- Carries one side of the engine's radiator at the front of an off-road vehicle. One is needed on each side of the frame, 240 a year.
- Datum: the fan's axis; distances run outward and up.
- Frame: a steel post with a flat front face, from 100 to 150 mm out, ending 35 mm above the axis. A 24 mm hole in it, at 130 out and 15 up, must stay open for a socket wrench.
- Radiator: two bosses, 22 mm across and tapped M8, at 170 out, 70 below and 15 above the axis. They may stand up to 10 mm ahead of the post. Their bolts go in from behind, beside the post.
- The fan's opening, 112 mm in radius, stays clear.
- Load: half of 4.3 kg at shocks of 10 g, about 210 N, acting some 50 mm ahead.
- Mud, water and road salt.

The bosses lie outside the post, so the part is an ear that reaches outward from it. I laser-cut it from 5 mm mild steel and weld it to the post's face; with no bend and no handed feature, the same plate turned over serves the other side.

It laps the post by 22 mm over a height of 83 mm. Its inner edge at 128 mm leaves 16 mm to the fan's opening. Above that lap the plate steps back to the post's edge, which leaves 10 mm under the wrench hole and 8 mm beside it.

The 210 N, 50 mm ahead, becomes a pair of about 124 N on bolts 85 mm apart. The upper bolt stands 22 mm above the step, so the 36 mm wide ear bends with 2.7 N m, or 18 MPa. Two 9 mm holes give the M8 bolts 1 mm of play for welding errors.

CAD program (CadQuery, mm):

```python
"""Radiator plate. An ear on each front post, outside the fan; it is cut back from the post's hole for a socket wrench. Heights run from the fan's axis."""

import cadquery as cq

CHANNEL = 50
RAIL = 40
RAIL_Y = 80
TOP_Z = 710
RADIATOR_Z = 695
RADIATOR_SCREW_Y, RADIATOR_SCREW_Z, RADIATOR_PLATE_T = 170, (-70, 15), 5

post, outer, (low, high), wrench = RAIL_Y + RAIL / 2 + CHANNEL, RADIATOR_SCREW_Y + 16, RADIATOR_SCREW_Z, TOP_Z - RADIATOR_Z - 22

result = (
    cq.Workplane("XY")
    .polyline([(post - 22, low - 20), (outer, low - 20), (outer, high + 16), (post, high + 16), (post, wrench), (post - 22, wrench)])
    .close()
    .extrude(RADIATOR_PLATE_T)
    .edges("|Z")
    .fillet(5)
    .faces(">Z")
    .workplane(origin=(0, 0, 0))
    .pushPoints([(RADIATOR_SCREW_Y, z) for z in RADIATOR_SCREW_Z])
    .hole(9)
)
```
